Background: a robot's electronics cap has openings in its flat end for a computer's metal cover, a lamp and a button. Splashes must not get in round them. Positions count from the cap's centre.

Requirements:
- Lies against the inside of the end, in a room at least 74 mm across. The end's openings are 40.8 × 26.8 mm for the cover, and 5.6 mm each for the lamp and the button.
- Computer cover: 40 × 26 mm, corner radius 2 mm, centred. A rim 1.2 mm wider all round stops 1 mm short of the cap's end.
- Lamp of 5 mm and button of 4.6 mm, both at radius 29.5 mm, at 208° and 28° from the cover's long axis, counter-clockwise seen from outside the cap. The button must still move.
- Four hexagonal posts, 5.5 mm across flats, on a 50 mm circle at 45° to that axis, must bear directly on the cap.
- 180 a year.

One flat piece can seal all three openings. It is a 70 mm disc of adhesive foam, 1.5 mm thick. The adhesive must be on the face toward the cap's end: on the other face, the lamp and button holes would come out mirrored. The computer's rim squeezes it to 1 mm, so a third of its thickness goes into sealing pressure.

The central opening is 39.2 × 25.2 mm, 0.4 mm smaller than the cover on every side, so the foam closes round it. The lamp and button holes are 4.2 mm. That grips the lamp by 0.4 mm all round but the button by only 0.2 mm, which leaves it free to move.

The posts must not stand on foam, or the cap would never sit firmly. Their holes are 6.6 mm, just over the 6.35 mm across the hexagon's corners. All the holes are cut by laser in one pass, so no die is needed.

The model, in build123d:

```python
"""Window seal. It lines the end of a cap, lies on the computer's rim, and closes round its cover, the lamp and the button.
Z points out of the cap, so the adhesive is on the upper face."""

import math
from build123d import *

RUBBER_FIT = 0.4
SINK_D = 6  # the holes round the posts are 0.6 wider than this
POST_PCD = 50
POST_ANGLES = (45, 135, 225, 315)
SEAL_T = 1.5
LAMP_R, LAMP_ANGLE, LAMP_D = 29.5, 208, 5
CARRIER_D = 70
COMPUTER = (40, 26)


def cos(angle):
    return math.cos(math.radians(angle))


def sin(angle):
    return math.sin(math.radians(angle))


def polar(r, angle):
    return r * cos(angle), r * sin(angle)


def ring_of(pcd, angles, z=0, flip=False):
    """Places on a bolt circle; angles may be a count."""
    angles = [k * 360 / angles for k in range(angles)] if isinstance(angles, int) else angles
    return [Pos(*polar(pcd / 2, a), z) * Rot(180 * flip, 0, 0) for a in angles]


def lamp_places():
    """The status lamp, and opposite it the button."""
    return polar(LAMP_R, LAMP_ANGLE), polar(LAMP_R, LAMP_ANGLE - 180)


def computer_outline(play=0.0):
    with BuildSketch() as outline:
        RectangleRounded(*(side + 2 * play for side in COMPUTER), 2 + play)
    return outline.sketch


with BuildPart() as seal:
    with BuildSketch():
        Circle(CARRIER_D / 2)
        add(computer_outline(-RUBBER_FIT), mode=Mode.SUBTRACT)
        with Locations(*ring_of(POST_PCD, POST_ANGLES)):
            Circle(SINK_D / 2 + 0.3, mode=Mode.SUBTRACT)
        with Locations(*lamp_places()):
            Circle(LAMP_D / 2 - RUBBER_FIT, mode=Mode.SUBTRACT)
    extrude(amount=SEAL_T)

result = seal.part
```
